In a terminal block, two jumper prongs of 0.8 x 2 mm drop through a 1 mm copper bar and must be pressed against it, each on its own or both together. Positions are from the bar's underside, midway between its two openings. Each opening is 2.7 mm wide and reaches from 1.4 to 2.85 mm outward, with a collar 1.1 mm down and its upper rim rounded by 0.7 mm. Steps in its outer corners stand 0.4 mm in from the outer wall, 2.1 mm apart; the prong slides down that wall between them. Below the bar is a round cradle of 1.6 mm radius, centred 3.25 mm down, in a pocket 5.4 mm wide. A plastic rib, up to about 2.2 mm wide, stands in the middle, from 4.2 mm down upward. About 0.7 mm is free above the bar. The part is fitted from below before the bar goes into its housing, and 500,000 are needed a year.

One U-shaped spring can press both prongs outward, each leg bracing the other, so the plastic carries no contact force. It is bent from 0.25 mm stainless spring strip, cut and formed on a multi-slide.

The bow has a 1.3 mm middle radius and lies in the cradle, passing under the rib. It is 4.6 mm wide for stiffness. The legs narrow to 2.55 mm before they reach the collars, so they pass the 2.7 mm openings but still span the 2.1 mm gap between the steps.

Each leg ends in a rounded knee that rests on the steps, 0.4 mm off the outer wall. A 0.8 mm prong therefore moves the knee only 0.4 mm, which the strip should take without a set; with both prongs in I expect about 9 N on each, as a leg gives about 0.044 mm per newton. A prong on its own gets only about 4.5 N, because the other leg, braced on its steps, yields half of the 0.4 mm. The freedom from set and both forces are to be tested. Above the knee the tip leans inward and stands about 0.4 mm over the bar, so a prong coming down is led to the outer side.

The part in FreeCAD (millimetres):

```python
"""Jumper spring. The origin is the bottom of the bow's middle line, 4.55 below the bar's underside."""

import math

import FreeCAD as App
import Part
from FreeCAD import Vector

JUMPER_T = 0.25
BOW_R = 1.3
BOW_TURN = 76  # to each side of the bottom
BOW_W, JUMPER_W, JUMPER_R = 4.6, 2.55, 1.15  # the knees give 0.4, and press prongs of 0.8 x 2 on the outer walls of the bar's openings
JUMPER_LEG = [(BOW_W, 1.9), (JUMPER_W, JUMPER_R, -7), (JUMPER_W, 1.35), (JUMPER_W, JUMPER_R, 56), (JUMPER_W, 0.7)]


def directions(heading):
    """The way along the strip and the normal to its left, in the XZ plane."""
    a = math.radians(heading)
    return Vector(math.cos(a), 0, math.sin(a)), Vector(-math.sin(a), 0, math.cos(a))


def strip(start, heading, path, thickness):
    """The pieces of a bent strip whose middle line leaves start (x, z) at the heading."""
    at = Vector(start[0], 0, start[1])
    pieces = []
    for width, size, *bend in path:
        way, normal = directions(heading)
        across = Vector(0, width / 2, 0)
        up = normal * (thickness / 2)
        corners = [at - across - up, at + across - up, at + across + up, at - across + up]
        section = Part.Face(Part.makePolygon(corners + corners[:1]))
        if bend:
            turn = bend[0]
            side = 1 if turn > 0 else -1
            centre = at + normal * (side * size)
            pieces.append(section.revolve(centre, Vector(0, -side, 0), abs(turn)))
            heading += turn
            at = centre - directions(heading)[1] * (side * size)
        else:
            pieces.append(section.extrude(way * size))
            at = at + way * size
    return pieces


bow_x = BOW_R * math.sin(math.radians(BOW_TURN))
bow_z = BOW_R * (1 - math.cos(math.radians(BOW_TURN)))

bow = strip((-bow_x, bow_z), -BOW_TURN, [(BOW_W, BOW_R, 2 * BOW_TURN)], JUMPER_T)[0]
leg = strip((bow_x, bow_z), BOW_TURN, JUMPER_LEG, JUMPER_T)
other_leg = [piece.mirror(Vector(0, 0, 0), Vector(1, 0, 0)) for piece in leg]
spring = bow.multiFuse(leg + other_leg).removeSplitter()

result = spring
Part.show(result)
```
